- Guides a servo's lead out of its case and keeps a 10 N tug from the solder joints inside.
- Lead: three round wires side by side, 4.2 x 1.4 mm in all, PVC-covered, bent often by hand and by moving limbs.
- Opening: 5.6 mm wide and 4.4 mm high, in a wall 1.6 mm thick. It is open at the top until the upper case part closes it. That part's face stands 0.25 mm further out than the wall.
- The lead passes through the middle of the opening.
- Outside, up to 7 mm may stand out from the wall.
- It is threaded on the lead before soldering and fitted without tools.
- Dry, -10 to 50 °C; 100,000 a year.

The part must grip, bend and seat by hand, so it is moulded in soft TPE.

A neck 5.6 mm wide fills the opening. It is 4.8 mm high, so closing the case squeezes it by 0.4 mm onto the lead. The passage is already tight: 1.25 mm high at the inner end and narrower toward the tip, against 1.4 mm wires. The grip is by friction, so the 10 N pull still has to be tested.

Flanges of 7 x 5 mm on both sides of the neck stop it from moving either way. The neck is 1.8 mm long, a little less than the 1.85 mm of the wall and the upper part's overhang together, so it stretches slightly and holds the flanges tight. For this the outer flange's back edges are left square and only its other edges rounded. With the back edges rounded by 0.7 mm as well, the flange would lie 0.13 mm further out at the upper part's lower edge, 2.2 mm above the lead's middle, and have about 0.08 mm of play. The rounding would also leave a slit 0.6 mm deep between flange and neck, above and below, which narrows to nothing: the mould would need a feather edge there, and the TPE would start to tear.

Outside, a nose reaches 5.5 mm from the back of the outer flange and tapers from about 6.2 x 3.9 to 5.5 x 3.1 mm, so the lead bends gradually. It flares into the flange, where a sharp corner would tear.

The model, in CadQuery:

```python
"""Strain relief."""

import cadquery as cq

LOWER_SEAM = 11
DRAFT = 0.5
WIRE_D = 1.4
LEAD_Z = 8.8
FLANGE_W, FLANGE_H, FLANGE_T = 7, 5, 1.6
NOSE_L, NOSE_ROOT, NOSE_TIP, NOSE_BLEND = 5.5, (6.2, 3.9), (5.5, 3.1), 0.6
NOTCH_W, NOTCH_H = 5.6, 2 * (LOWER_SEAM - LEAD_Z)
RELIEF_NECK_L, INNER_FLANGE_T = 1.8, 1
LEAD_SQUEEZE, NECK_SQUEEZE = 0.15, 0.4  # the passage grips the lead, and closing the case squeezes the neck onto it


def rounded_rect(width, height, radius, x=0):
    """A rectangle with round corners, for placing on the YZ plane at x."""
    sketch = cq.Sketch().rect(width, height).vertices().fillet(radius)
    return sketch.moved(cq.Location(cq.Vector(0, 0, x)))


def lead_way():
    """The passage for the flat lead through the strain relief."""
    start = cq.Plane(origin=(RELIEF_NECK_L + INNER_FLANGE_T, 0, 0), xDir=(0, 1, 0), normal=(-1, 0, 0))
    return (
        cq.Workplane(start)
        .slot2D(3 * WIRE_D + 0.15, WIRE_D - LEAD_SQUEEZE)
        .extrude(RELIEF_NECK_L + INNER_FLANGE_T + NOSE_L, taper=DRAFT)
    )


way = lead_way()
flange = (
    cq.Workplane("XY", origin=(-FLANGE_T, 0, 0))
    .box(FLANGE_T, FLANGE_W, FLANGE_H, centered=(False, True, True))
    .edges("|X or <X")
    .fillet(0.7)  # the four back edges stay square, to bear on the case
)
nose = (
    cq.Workplane("YZ")
    .placeSketch(
        rounded_rect(*NOSE_ROOT, 0.9, x=-FLANGE_T / 2),
        rounded_rect(*NOSE_TIP, 0.9, x=-NOSE_L),
    )
    .loft()
    .faces("<X")
    .edges()
    .fillet(0.25)
)
# The nose flares into the flange
flare = (
    cq.Workplane("YZ")
    .placeSketch(
        *[
            rounded_rect(NOSE_ROOT[0] + grow / 2, NOSE_ROOT[1] + grow, 0.9, x=x)
            for x, grow in (
                (-FLANGE_T - NOSE_BLEND, -0.25),
                (-FLANGE_T - NOSE_BLEND / 4, 0),
                (-FLANGE_T + NOSE_BLEND / 2, 0.55),
            )
        ]
    )
    .loft()
)
neck = (
    cq.Workplane("YZ")
    .placeSketch(rounded_rect(NOTCH_W, NOTCH_H + NECK_SQUEEZE, 0.5))
    .extrude(RELIEF_NECK_L)
)
inner_flange = (
    cq.Workplane("YZ")
    .placeSketch(rounded_rect(FLANGE_W, FLANGE_H, 0.7, x=RELIEF_NECK_L))
    .extrude(INNER_FLANGE_T)
)

result = flange.union(nose).union(flare).union(neck).union(inner_flange).cut(way)
```
